- Upright shaft that drives a scroll compressor's orbiting scroll from its motor: 2,900 rpm, clockwise from above, 13.2 N m, 33 N m at the start.
- Datum: the lower bearing's underside, z up.
- Ball bearing 20x47x14: z 0 to 14, with a shaft circlip 20x1.2 under it. The hub that holds it rises to z 19.
- Lower counterweight and rotor, bore 28: z 22 to 130.
- Split seal ring, 30 outside, 27 inside, 1.9 thick: near z 166, in a 30 mm bore.
- Roller bearing 30x62x16, inner ring separable: z 171 to 187.
- Upper counterweight, bore 37: z 189 to 199.
- Scroll's bush, bore 25: z 201 to 226, 5 mm off the axis. The scroll closes over it at z 226.
- Oil pickup: spigot 10.04 x 12, in the lower end at z -8. Shell pressure lifts the oil, which must reach bush and both bearings.
- Helium and oil, about 80 °C; 300 a year.

At the start the pin may see 33 N m / 5 mm = 6.6 kN. The seal groove, 26.6 mm across, is the weakest place: 211 N m / 1,850 mm³ = 114 MPa in bending. 42CrMo4 bears that, and its pin can be induction hardened to run in the bush.

All seats grow toward the collar, so bearing ring and rotor go on from below. The shaft is turned, the pin in offset jaws. The pin lies wholly within the 37 mm collar. Seats and pin are ground, with an undercut at the collar for the wheel.

A 6 mm gun-drilled hole carries oil to the pin's top. From there it runs down a flat, 0.3 mm deep, on the trailing side, where the bush does not press. The flat ends 1 mm inside the bush, so oil leaves only through the running clearance.

A 1.2 mm cross hole just above the ball bearing feeds it. The bore widens to 9.8 mm there as a well.

CAD program (OpenSCAD, mm):

```openscad
/* Crankshaft. z = 0 is its lower end, 8 mm under the lower bearing's underside; constants that end in _Z are heights over the floor. The pin stands at +x. Oil rises through the middle, runs down the pin's flat through the bush, and falls on the main bearing; a cross hole feeds the lower one. */

$fn = 96;
eps = 0.01;

PRESS = 0.04;
LEAD_IN = 1;  // a pressed part begins 0.6 smaller, over this length
LOWER_BEARING_Z = 170;
BALL_BEARING = [20, 47, 14];  // 6204, ISO 15
ROLLER_BEARING = [30, 62, 16];  // NU206, ISO 15
STACK_Z = 210;
STACK_H = 90;
ROTOR_SEAT = 28;
COLLAR_D = 37;
PIN_D = 25;
OIL_WAY = 6;
SHAFT_Z = 162;
PICKUP_D = 10;
PICKUP_IN = 12;
OIL_HOLE = 1.2;  // throws 0.1 litres a minute into the hub over the lower bearing
OIL_HOLE_Z = 186.5;
OIL_WELL = 28;  // the wide bore under the oil hole primes it
FRAME_Z = 333;
MAIN_BEARING_Z = 341;
COLLAR_Z = MAIN_BEARING_Z + ROLLER_BEARING[2];
PIN_Z = 369;
ORBIT_Z = 397;
ORBIT = 5;
SHAFT_SEAL = [ROLLER_BEARING[0], 27, 1.9];  // a split ring parts the room under the orbiting scroll from the shell's pressure
SHAFT_SEAL_Z = FRAME_Z + 2;
CIRCLIP_GROOVE = 19;  // groove diameter

// Revolves an outline of [diameter, z] about z.
module turned(points) {
    rotate_extrude()
        polygon([for (p = points) [p[0] / 2, p[1]]]);
}

// Cylinder about z, from z0 to z1.
module disc(d, z0, z1) {
    translate([0, 0, z0])
        cylinder(d = d, h = z1 - z0);
}

module ring_groove(d0, d1, z0, z1) {
    turned([[d0, z0], [d1, z0], [d1, z1], [d0, z1]]);
}

// The outline of a pressed end at z, which grows to d upward.
function lead_in(d, z) = [[d - 0.6, z], [d, z + LEAD_IN]];

// seats k5 and m5
LOW_SEAT = BALL_BEARING[0] + 0.01;
MAIN_SEAT = ROLLER_BEARING[0] + 0.015;
SEAL_LAND = ROLLER_BEARING[0] - 0.1;
PIN = PIN_D - 0.05;

SHAFT_GROOVE = LOWER_BEARING_Z - SHAFT_Z;
SHAFT_SHOULDER = LOWER_BEARING_Z + BALL_BEARING[2] - SHAFT_Z;
SHAFT_STACK = STACK_Z + STACK_H - SHAFT_Z;
SHAFT_MAIN = MAIN_BEARING_Z - SHAFT_Z;
SHAFT_COLLAR = COLLAR_Z - SHAFT_Z;
SHAFT_PIN = PIN_Z - SHAFT_Z;
SHAFT_LONG = ORBIT_Z - 2 - SHAFT_Z;

SHAFT_STEPS = concat(
    [[LOW_SEAT - 2, 0], [LOW_SEAT, 1], [LOW_SEAT, SHAFT_SHOULDER]],
    lead_in(ROTOR_SEAT + PRESS, SHAFT_SHOULDER),
    [[ROTOR_SEAT + PRESS, SHAFT_STACK],
     [SEAL_LAND, SHAFT_STACK], [SEAL_LAND, SHAFT_MAIN - LEAD_IN],
     [MAIN_SEAT, SHAFT_MAIN], [MAIN_SEAT, SHAFT_COLLAR],
     [COLLAR_D + PRESS, SHAFT_COLLAR], [COLLAR_D + PRESS, SHAFT_PIN]]
);

CIRCLIP_SLOT = 1.3;
OIL_FLAT = 0.3;
FLAT_LAND = 3;
PICKUP_SEAT = PICKUP_IN + 1;
SEAL_FLOOR = SHAFT_SEAL[1] - 0.4;
SEAL_SLOT = 2;
SEAL_GROOVE = SHAFT_SEAL_Z - SHAFT_Z;
UNDERCUT_D = 29.4;  // relief for the grinding wheel at the collar
UNDERCUT_W = 2;
PIN_CHAMFER = 1;

module crank_pin() {
    translate([ORBIT, 0, 0])
        turned([[0, SHAFT_PIN - 1], [PIN, SHAFT_PIN - 1],
                [PIN, SHAFT_LONG - PIN_CHAMFER],
                [PIN - 2 * PIN_CHAMFER, SHAFT_LONG], [0, SHAFT_LONG]]);
}

module shaft() {
    difference() {
        union() {
            turned(concat([[0, 0]], SHAFT_STEPS, [[0, SHAFT_PIN]]));
            crank_pin();
        }

        // oil flat on the pin
        translate([-PIN, PIN / 2 - OIL_FLAT, SHAFT_PIN + FLAT_LAND])
            cube([2 * PIN, PIN / 2 + OIL_FLAT, SHAFT_LONG - SHAFT_PIN - FLAT_LAND + eps]);

        ring_groove(CIRCLIP_GROOVE, LOW_SEAT + 1, SHAFT_GROOVE - CIRCLIP_SLOT, SHAFT_GROOVE);  // DIN 471
        ring_groove(SEAL_FLOOR, MAIN_SEAT + 1, SEAL_GROOVE, SEAL_GROOVE + SEAL_SLOT);
        ring_groove(UNDERCUT_D, COLLAR_D, SHAFT_COLLAR - UNDERCUT_W, SHAFT_COLLAR);

        disc(OIL_WAY, -eps, SHAFT_LONG + eps);
        disc(PICKUP_D - 0.2, -eps, OIL_WELL);
        translate([0, 0, OIL_HOLE_Z - SHAFT_Z])
            rotate([0, 90, 0])
                disc(OIL_HOLE, 0, ROTOR_SEAT);
        disc(PICKUP_D, -eps, PICKUP_SEAT);
    }
}

shaft();
```
